In a ratchet pruner a small strut must always be pushed forward on its pin, so that the ratchet clicks into its next tooth. Please design the spring for it.

Datum: the strut's pin, 4.95 mm thick; X rearward, Y up, tool shut, mm. The strut is a channel round the pin, 6.8 wide inside at the pin and narrowing to 5.7 where its web starts. It rises rearward at 45°. Its web has its outer face 7 from the pin's axis and is whole from 8 to 13.5 along the strut; that outer face is where to push. The lever's pocket has a floor at Y -5.7, from X 3.2 to 9.6, to react against. Behind the web the lever leaves no room when the strut is back, save in a groove 2.4 wide with its floor at Y -2.7, from X 7.8 to 18.8. The groove's middle is 2.2 to the right of the strut's, seen from behind.

From the shut place the strut turns 32° forward and 7° back. Give it at least 50 N·mm at the forward end and no more than 250 at the other. Greased, sometimes wet. Quantity: 100,000 a year.

There is room round the pin but hardly any beside it, so a torsion spring goes inside the channel. The wire is 1.2 mm spring steel, phosphated. About 3.5 turns at 8.4 mm mean diameter stack to 5.6 mm, within the 6.1 mm between the sides at the coil's edge nearest the web.

One leg, 9 mm long, lies on the pocket's floor. The other runs 8.2 mm from the coil, then bends through 62° on a 2.4 mm radius and ends in 5 mm of straight wire. That hook passes behind the web and stays there as the strut turns.

By the usual formula the rate is about 3.7 N·mm a degree. The spring keeps 18° of wind at the forward end, which gives 66 N·mm. Shut, it gives about 184, and at the rear end 210.

The program draws the spring as it sits in the shut tool, with 50° of wind already in it. Coiled to that shape it would give nothing when shut. It must be coiled to 1229° instead of 1279°, at about 8.7 mm mean diameter.

At 210 N·mm the wire carries 1240 MPa before curvature is added, so high-grade wire, stress relieving and a life test are needed.

CAD program (CadQuery, mm):

```python
"""Link spring, drawn as wound in the shut tool, not free.

One leg presses on the floor of the lever's pocket, the other is hooked behind the strut's web.
The origin is on the pin's axis, midway along the coil. To bring the spring to the brief's datum,
turn it over about X, then turn it 174 degrees about the pin, from X towards Y.
"""

from math import cos, radians, sin
import cadquery as cq

LINK_SPRING = dict(wire=1.2, r=4.2, pitch=1.25, wound=1279, first=9, second=8.2, hook=(2.4, 62, 5))


def polar(length, angle):
    return cq.Vector(length * cos(radians(angle)), length * sin(radians(angle)), 0)


def spring_path(r, pitch, wound, first, second, hook=None, **_):
    """The wire's centre line: the first leg runs along +X into the bottom of a right-hand coil about Z."""
    height = pitch * wound / 360
    helix = cq.Wire.makeHelix(pitch, height, r, center=cq.Vector(0, 0, -height / 2))
    coil = helix.rotate(cq.Vector(0, 0, 0), cq.Vector(0, 0, 1), -90).Edges()[0]
    start, end = coil.startPoint(), coil.endPoint()
    tip = end + polar(second, wound)
    edges = [
        cq.Edge.makeLine(start - polar(first, 0), start),
        coil,
        cq.Edge.makeLine(end, tip),
    ]
    if hook:
        radius, angle, length = hook
        knee = tip + polar(2 * radius * sin(radians(angle / 2)), wound - angle / 2)
        edges.append(cq.Edge.makeTangentArc(tip, polar(1, wound), knee))
        edges.append(cq.Edge.makeLine(knee, knee + polar(length, wound - angle)))
    return cq.Wire.assembleEdges(edges)


sizes = LINK_SPRING

path = spring_path(**sizes)
result = (
    cq.Workplane("YZ", origin=path.startPoint())
    .circle(sizes["wire"] / 2)
    .sweep(path, transition="transformed")
)
```
